Two round cable sockets at the back of a robot's base sit on a small plate of their own. Once it is unscrewed and their nuts are off, both sockets pass back through the main panel and stay on their wires.

Seen from outside, with the centre of the panel's opening as datum:
- Opening: 42 mm wide, 77 mm high.
- M3 threads in the panel: 27 mm to each side, 38.5 mm up and down.
- Socket necks on the vertical centre line: 32 mm in diameter at 17.5 mm up, 25 mm at 21.5 mm down. Each has a flat on its right, 0.8 mm deep, against turning.
- Each neck has a flange behind the plate and a nut in front.
- Other fittings leave 76 x 100 mm, centred.
- Loads: tightening of nuts and plugs, and pull on the cables.
- 800 a year; bare metal, IP40.

The necks need round holes with a flat, which a laser cuts as easily as plain ones. The plate is therefore laser-cut from 2 mm stainless steel 304 and tumbled, with no punch to pay for and no paint under the nuts.

Each hole follows its neck with 0.15 mm of play all round, flat included, so a socket cannot turn while its nut or plug is tightened. A web of 10 mm remains between the two holes.

The outline is 64 x 87 mm. It overlaps the opening by 11 mm at the sides, where the screws sit, and by 5 mm above and below. This covers the opening and stays inside the room left by the other fittings. Four 3.4 mm holes take M3 screws, 5 mm from the edges. The corners are R2.

The model, in build123d:

```python
"""Sub-plate, seen from outside: x to the right, y up, z outward from the panel's face. The centre of the panel's opening is at x = -42, y = 91.5."""

import math
from types import SimpleNamespace as Sizes
from build123d import *

FAR = 700  # beyond every piece
PLATE_T = 2
SUB_PLATE = (-74, -10, 48, 135)
SUB_SCREWS = [(y, z) for y in (-69, -15) for z in (53, 130)]
MAIN_SOCKETS = {"power": Sizes(at=(-42, 109), d=32, poles=32, long=46), "signal": Sizes(at=(-42, 70), d=25, poles=41, long=38)}
CLEAR = {3: 3.4, 4: 4.5, 5: 5.5, 6: 6.6}
Z = Vector(0, 0, 1)
PLAN = (Plane.XY, Z)


def toward(place, way=Z):
    return (place * Pos(way)).position - place.position


def disc(d, *at):
    with BuildSketch() as s:
        with Locations(*(at or [(0, 0)])):
            Circle(d / 2)
    return s.sketch


def rounded(corners):
    """A polygon of (x, y) or (x, y, radius)."""
    if sum(a[0] * b[1] - a[1] * b[0] for a, b in zip(corners, corners[1:] + corners[:1])) < 0:
        corners = corners[::-1]
    with BuildSketch() as s:
        Polygon(*[c[:2] for c in corners], align=None)
        for x, y, r in (c for c in corners if len(c) > 2 and c[2] > 0):
            fillet(s.vertices().sort_by_distance((x, y, 0))[0], r)
    return s.sketch


def oblong(x0, x1, y0, y1, r=0):
    return rounded([(x0, y0, r), (x1, y0, r), (x1, y1, r), (x0, y1, r)])


def laid(sketch, where, level):
    return (Pos(where[1] * level) * where[0].location if isinstance(where, tuple) else where * Pos(0, 0, level)) * sketch


def pad(sketch, where, a, b, mode=Mode.ADD, taper=0):
    """Draws a sketch out from level a to level b."""
    way = (where[1] if isinstance(where, tuple) else toward(where)) * math.copysign(1, b - a)
    faces = [f if f.normal_at().dot(way) > 0 else -f for f in laid(sketch, where, a).faces()]
    return extrude(faces, abs(b - a), dir=None if taper else way, taper=taper, mode=mode)


def socket_neck(d, play=0):
    return disc(d + 2 * play) & oblong(-FAR, d / 2 - 0.8 + play, -FAR, FAR)


sketch = oblong(*SUB_PLATE, 2) - disc(CLEAR[3], *SUB_SCREWS) - [Pos(*s.at) * socket_neck(s.d, 0.15) for s in MAIN_SOCKETS.values()]
t = PLATE_T

with BuildPart() as p:
    pad(sketch, PLAN, 0, t)

result = p.part
```
